We need the piece that joins a joint gear's output to the next link of a robot arm. A fitter must be able to part it from the link without taking the link's screws out. z is 0 at the link's face and runs toward the gear; sizes in mm.

- Link: Ø92 bore, 3.5 deep, and behind it a Ø90 room down to z −9. M4 screws with Ø8 washers every 30° on Ø102 from 45°, none at 195°; an M4 guide pin at 15°. Each screw pulls 3.75 kN.
- Gear: Ø85, face at z 8.5, sixteen M4 × 25 cap screws on Ø77 from 11.25°. Grease enters 31.3 out at 0°; an M3 × 4 plug then shuts the hole.
- Motor bearing: Ø37, z 1 to 8. It floats in a 1 mm O-ring against a wave washer that needs 1.2.
- Wire tube: Ø17.46, held from z −6 to −0.2.
- Sealing ring: sits on a Ø112.4 step, z 3 to 3.8.

Torque 190 Nm; 9,000 a year.

Nearly every interface is round and shares one axis, so the flange is turned, then drilled and milled.

To release the link without removing screws, each has a keyhole: Ø8.8 passes the Ø8 washer, and a 4.5 mm slot leads 9° round to the clamped position. The guide pin runs in a slot of its own.

Beside the slot about 25 mm² stays under each washer, so 3.75 kN presses with 150 MPa. That is more than half the yield of 6061, and the screws are retightened at each repair, so I take 7075-T6. The flange is 3.8 mm thick there.

The gear screws' heads sit in counterbores 4.3 mm deep from the pilot's face, clear of the link. A Ø41 hub in the middle reaches z −6 to hold the wire tube. Behind it the bearing's bore has a groove 0.8 mm deep for the O-ring. An M3 hole, drawn as plain Ø3, takes the grease and then its plug.

CAD program (build123d, mm):

```python
"""Large output flange. The link's face, z = 0 in the brief, lies at z = -69 here; z runs the same way."""

import math
from build123d import *

CLEARANCE = {2: 2.2, 2.5: 2.7, 3: 3.4, 4: 4.5, 6: 6.6}
LEAD_IN = 0.5
PILOT_PLAY = 0.04
TWIST_PLAY = 0.1
SLIP_PLAY = 0.02
WEB = 3
RING_STEP = 1.8
PLATE, BOARD, BOARD_LIFT = 3, 1.6, 8
STAR = 1.2
BRAKE_WASHER = 0.6
LINING = 0.4
BRAKE_SHIM = 0.6
CLUTCH_FITTED = 3.5
PRELOAD_ROOM = 1.2
O_GROOVE_DEPTH = 0.8
O_GROOVE_WIDTH = 1.5
HEAD_SIZE = (12, 17, 2.5)
MAGNET_GAP = 0.3
GUIDE_LIFT = 11


class Module:
    """One size of joint. Its origin is where its own axis (z, toward the cap) crosses the axis of its side port (x)."""

    def __init__(self, **sizes):
        vars(self).update(sizes)
        self.rim_r = self.radius - 0.5
        self.land = self.rim + self.washer  # thickness of the output flange under the screw heads
        self.mouth = self.rim + self.gap - self.out
        self.race_top = self.gear_seat - self.brim
        self.race_end = self.race_top - self.race
        self.spline_top = self.race_end - 1
        self.spline_end = self.spline_top - self.spline
        self.web = self.gear_seat + 1 + WEB
        self.front_bearing = self.spline_end - 0.5 - self.bearing[2]
        self.rear_bearing = self.web - 1.5 - self.bearing[2]
        self.hub_end = self.front_bearing - self.bearing[2]
        self.stator_top = self.plate - 15.5
        self.stator_seat = self.stator_top - self.stack
        self.rotor_top = self.stator_top + 0.4
        self.clutch_spring = self.rotor_top + BRAKE_SHIM
        self.star = self.clutch_spring + CLUTCH_FITTED + BRAKE_WASHER + LINING
        self.shaft_end = self.plate - 3.5
        self.disc_bore = self.shaft_bore + 2
        self.o_ring = self.front_bearing + self.bearing[2] / 2
        self.seat_r, self.plate_seat_r = (self.bearing[1] + SLIP_PLAY) / 2, (self.axle_bearing[1] + PILOT_PLAY) / 2
        self.shaft_d = self.bearing[0] - 1
        self.plate_top = self.plate + PLATE
        self.magnet_ring = self.plate_top + HEAD_SIZE[2] + MAGNET_GAP
        self.board = self.plate_top + BOARD_LIFT
        self.hub_screw = self.plate_top + 1.5
        self.linings = (self.star - LINING, self.star + STAR)
        self.brake_washers = (self.linings[0] - BRAKE_WASHER, self.linings[1] + LINING)
        self.clip_seat = self.brake_washers[1] + BRAKE_WASHER
        self.clip_groove = (self.clip_seat - 0.1, self.clip_seat + self.circlip)
        self.flats_start = self.brake_washers[0] - 0.5
        self.guide_r = self.pin_r + self.guide_wall
        self.ties, self.tie_r = self.board + BOARD + GUIDE_LIFT, self.guide_r + 2
        self.port_angles = [(k + 0.5) * 360 / self.ribs for k in range(self.ribs)]
        self.screw_angles = [a for k, a in enumerate(self.port_angles) if k % (self.ribs // 2)]  # the guide takes the first hole
        self.gear_angles = [(k + 0.5) * 360 / self.gear_screws for k in range(self.gear_screws)]
        self.spline_angles = [(k + 0.5) * 360 / self.flange_screws for k in range(self.flange_screws)]


LARGE = Module(
    name="Large", radius=58, out=69, port=66.85, rim=3, gap=5, seam=39.3, slant=20, blend=(3, 2, 22),
    crown=((58.2, 43.3, 20), (57.6, 49, 15.9), (57, 55, 11.6), (54, 60.5, 7.3), (47, 62.6, 6.3), (30, 66.5, 5), (5, 66.5, 5)),
    post_r=48.5, posts={45: 35, 135: 30, 225: 30, 315: 35}, cap_ribs=(), cap_pads=(), m=4, bolt_r=51, ribs=12,
    pilot_r=46, pilot=3, twist=9, washer=0.8, hexagon=(7, 2.8), joint_screw=12, thread=8.7, port_dowels=(0,),  # twist-lock interface
    gear_size=25, gear_r=55, gear_seat=-26.5, brim=3, race=20, spline=10, spline_r=42.5, spline_bolt_r=38.5, cup_r=31.3,
    post_cores=(), gear_boss=11.3, gear_screws=12, gear_screw=30, flange_screws=16, flange_screw=25, bearing=(25, 37, 7), axle_bearing=(17, 26, 5), shaft_bore=19, axle_bore=14,
    stator_r=41.5, stack=20, rotor_r=27, circlip=1.2, groove=22.9, flats=22, wave=0.6, preload=150, guide_wall=3,
    clutch_r=17.5, clutch_force=180, spoke=(13.2, 3.2, 25, 12), spoke_window=((20.8, 3), (28, 0.9)), pin_r=46, pin_angle=180, pin_d=5, pin_head_d=11, pin_shank=16,
    plate=19, plate_r=53.7, disc_r=24, ring_r=19.5, hub_r=17.5, motor_head=203, joint_head=92, motor_leads=270, wire_r=50, window=(22, 10.5),
    board_r=46, board_screw_r=41, board_screws=(22, 157, 295), pad=(270, 33, 18, 26), rated=108, peak=150, phase_leads=2, pole_wires=4, pole_awg=24,
    sockets={"J1": (-17, -3.5, 0), "J2": (31, -8, 180), "J3": (-17, 9, 90), "J4": (31, 8, 90), "J5": (0, -33, 0), "J6": (-36, -15, 113), "J7": (0, 39, 0), "J8": (-32, 0, 90),
             "J9": (-16, -15, 0)})


def polar(r, angle, z=0):
    return (r * math.cos(math.radians(angle)), r * math.sin(math.radians(angle)), z)


def circle_of(r, angles, z=0):
    return [polar(r, a, z) for a in angles]


def section(*points):
    """Half of a round piece, from (radius, z) corners."""
    return Face(Wire.make_polygon([(r, 0, z) for r, z in points]))


def rod(r, z0, z1):
    return Solid.make_cylinder(r, z1 - z0, Plane.XY.offset(z0))


def pilot_corners(j, z):
    r = j.pilot_r - TWIST_PLAY / 2
    return (r - LEAD_IN, z - j.pilot), (r, z - j.pilot + LEAD_IN), (r, z)


def rim_corners(j, z):
    """The bright rim of a twist-lock flange, with the step on which the flat ring seals."""
    step = j.radius - RING_STEP
    return (j.rim_r - 0.3, z), (j.rim_r, z + 0.3), (j.rim_r, z + j.rim), (step, z + j.rim), (step, z + j.land)


def keyhole_d(j):
    return 2 * j.m + 0.8


def twist_slots(j):
    """Keyholes for the joint screws, and the guide's groove."""
    with BuildSketch() as slots:
        for a in j.screw_angles + j.port_angles[:1]:
            SlotArc(Edge.make_circle(j.bolt_r, start_angle=a, end_angle=a + j.twist), CLEARANCE[j.m])
        with Locations(*circle_of(j.bolt_r, [a + j.twist for a in j.screw_angles])):
            Circle(keyhole_d(j) / 2)
    return slots.sketch


def axle_seat_r(j):
    return j.axle_bearing[0] / 2 + 0.25


def flange_screw_seat(j):
    return j.m + 0.3 - j.out - j.pilot


def output_flange_outline(j):
    """Corners of the hub side, of the gear side, and of the stepped bore."""
    seat, hub, lip = j.seat_r, j.bearing[1] / 2 + 2, j.spline_end + 2
    front = [(hub - LEAD_IN, j.hub_end), (hub, j.hub_end + LEAD_IN), (hub, -j.out - j.pilot), *pilot_corners(j, -j.out), *rim_corners(j, -j.out)[:2]]
    back = [*rim_corners(j, -j.out)[2:], (j.spline_r + 2, j.land - j.out), (j.spline_r + 2, lip)]
    bore = [(j.spline_r + LEAD_IN, lip), (j.spline_r, lip - LEAD_IN), (j.spline_r, j.spline_end), (seat + LEAD_IN, j.spline_end),
            (seat, j.spline_end - LEAD_IN), (seat, j.front_bearing - PRELOAD_ROOM), (axle_seat_r(j), j.front_bearing - PRELOAD_ROOM), (axle_seat_r(j), j.hub_end)]
    return front, back, bore


j = LARGE

slots = twist_slots(j)
with BuildPart() as piece:
    revolve(section(*sum(output_flange_outline(j), [])))
    add(rod(j.seat_r + O_GROOVE_DEPTH, j.o_ring - O_GROOVE_WIDTH / 2, j.o_ring + O_GROOVE_WIDTH / 2), mode=Mode.SUBTRACT)
    extrude(Pos(0, 0, -j.out) * slots, j.land, dir=(0, 0, 1), mode=Mode.SUBTRACT)
    with Locations(*circle_of(j.spline_bolt_r, j.spline_angles)):
        add([rod(CLEARANCE[j.m] / 2, j.hub_end, j.spline_end), rod(j.m, j.hub_end, flange_screw_seat(j))], mode=Mode.SUBTRACT)
    with Locations((j.cup_r, 0)):  # the gear is filled with grease here before the module is mounted
        add(rod(1.5, j.hub_end, j.spline_end), mode=Mode.SUBTRACT)

result = piece.part
```
